A robot's 7 kg battery slides in through a doorway 113.6 mm wide and 95 mm high in its flat tail. This part closes the doorway, keeps out rain and jets to IP65, and keeps the pack pushed onto its plug through an uncut rubber sheet, 1 mm thick and squeezed to 0.8. If the robot stands on its tail, the pack's whole 69 N rests here.

From the doorway's centre, the tail reaches 56 mm down and 65 mm up, and a camera's collar begins 86 mm to one side. Crews change packs in the field, with gloves and no tools. We make 50 a year.

Stiffness decides this one. A rubber sheet seals only where it is squeezed, and the door must not bow between its screws. I use 5 mm 6061 plate; 2 mm sheet would be (5/2)³, nearly 16 times, softer.

Even 5 mm fails on this rubber. Squeezing solid rubber by a fifth takes some 0.6 MPa, or 5 N/mm along the 8 mm strip above the doorway. Over the 136 mm between screws, that alone would bow the door's upper half by more than 0.5 mm, and the rubber has only 0.2 mm to give, so jets would get in there. So I ask the sheet's designer for soft closed-cell sponge rubber, uncut as before, 2 mm thick and squeezed to 1.4. At about 0.05 MPa, strip and pack together then bow the door by some 0.2 mm, which leaves 0.4 mm of squeeze. Three quarters of a turn of each screw past first touch gives the 0.6 mm of squeeze. The plate keeps its shape and sits 0.6 mm further out than on the solid rubber, and 16 mm screws still reach 9.6 mm into the tail.

The outline is 158 × 111 mm with 8 mm corners. That overlaps the doorway by 22 mm at the sides and 8 mm above and below, and stays 7 mm from the camera. Four 5.5 mm holes take M5 thumb screws, 136 mm apart across and 58 mm in height, all beside the opening, so that none leads into it.

A flat plate needs only laser cutting and anodising. Squeeze midway between the upper screws is the weak spot, so that edge gets the first spray test.

The part in build123d (millimetres):

```python
"""Battery door. Four thumb screws free it; the pack then slides out astern.
It closes on a sheet of closed-cell sponge, 2 thick and squeezed to 1.4.
Drawn flat, with its inner face on z = 0; y is the height above the ground, and the doorway's centre lies at y = 236.5."""

from math import acos, sin, tan
from build123d import *

CLEAR = {3: 3.4, 4: 4.5, 5: 5.5, 6: 6.6, 8: 9, 10: 11}  # ISO 273
DECK_Z = 302
TAIL_Z = 180
BEAM_H = 18
CRADLE_TOP = DECK_Z - BEAM_H
DOOR_T, DOOR_SCREWS = 5, [(s * 68, z) for s in (-1, 1) for z in (208, 266)]
WAYS = {"+X": (1, 0, 0), "-X": (-1, 0, 0), "+Y": (0, 1, 0), "-Y": (0, -1, 0), "+Z": (0, 0, 1), "-Z": (0, 0, -1)}


def outline(points):
    """A polygon of corners (u, v) or (u, v, radius)."""
    bends = []
    for before, here, after in zip([points[-1], *points], points, [*points[1:], points[0]]):
        p = Vector(here[:2])
        if len(here) < 3 or not here[2]:
            bends.append([p])
            continue
        a, b = (Vector(before[:2]) - p).normalized(), (Vector(after[:2]) - p).normalized()
        half = acos(a.dot(b)) / 2
        leg = here[2] / tan(half)
        bends.append([p + a * leg, p + (a + b).normalized() * (here[2] / sin(half) - here[2]), p + b * leg])
    return joined(bends)


def joined(bends):
    """The face inside corners and three-point arcs that straight lines join."""
    edges = []
    for bend, following in zip(bends, [*bends[1:], bends[0]]):
        if len(bend) == 3:
            edges.append(Edge.make_three_point_arc(*bend))
        if (Vector(bend[-1]) - Vector(following[0])).length > 1e-6:
            edges.append(Edge.make_line(bend[-1], following[0]))
    face = Face(Wire(edges))
    return face if face.normal_at().Z > 0 else -face


def rect(u0, u1, v0, v1, r=0):
    return rounded([(u0, v0), (u1, v0), (u1, v1), (u0, v1)], r)


def rounded(points, r):
    return outline([(*p, r) for p in points])


def swept(axis, low, high, faces):
    low, high = sorted((low, high))
    plane = {"X": Plane.YZ.offset(low), "Y": Plane.XZ.offset(-high), "Z": Plane.XY.offset(low)}[axis]
    return dict(to_extrude=[plane * face for sketch in faces for face in sketch.faces()], amount=high - low, dir=plane.z_dir)


def pad(axis, low, high, *faces):
    """Extrudes sketches along an axis; they are drawn in the other two, in the order x, y, z."""
    extrude(**swept(axis, low, high, faces))


def half_section(points):
    """A face in the xz plane from corners (diameter, z) or (diameter, z, chamfer)."""
    out = []
    for before, here, after in zip([points[-1], *points], points, [*points[1:], points[0]]):
        p, *others = (Vector(q[0] / 2, 0, q[1]) for q in (here, before, after))
        out += [p + (q - p).normalized() * here[2] for q in others] if len(here) > 2 else [p]
    return Face(Wire.make_polygon(out))


def spots(side, at, points):
    """Places on the face that looks to one side, each with z pointing out of it."""
    k = "XYZ".index(side[1])
    return [Plane((*p[:k], at, *p[k:2]), x_dir=WAYS["+Y" if k == 0 else "+X"], z_dir=WAYS[side]).location for p in points]


def drilled(places, *profile):
    tool = Solid.revolve(half_section([(0, profile[0][1]), *profile]), 360, Axis.Z)
    if places:
        add([tool.moved(place) for place in places], mode=Mode.SUBTRACT)


def holes(places, d, depth):
    drilled(places, (d, 0), (d, -depth), (0, -depth))


DOOR = rect(-79, 79, TAIL_Z + 1, CRADLE_TOP + 8, 8)

with BuildPart() as part:
    pad("Z", 0, DOOR_T, DOOR)
    holes(spots("+Z", DOOR_T, DOOR_SCREWS), CLEAR[5], DOOR_T)

result = part.part
```
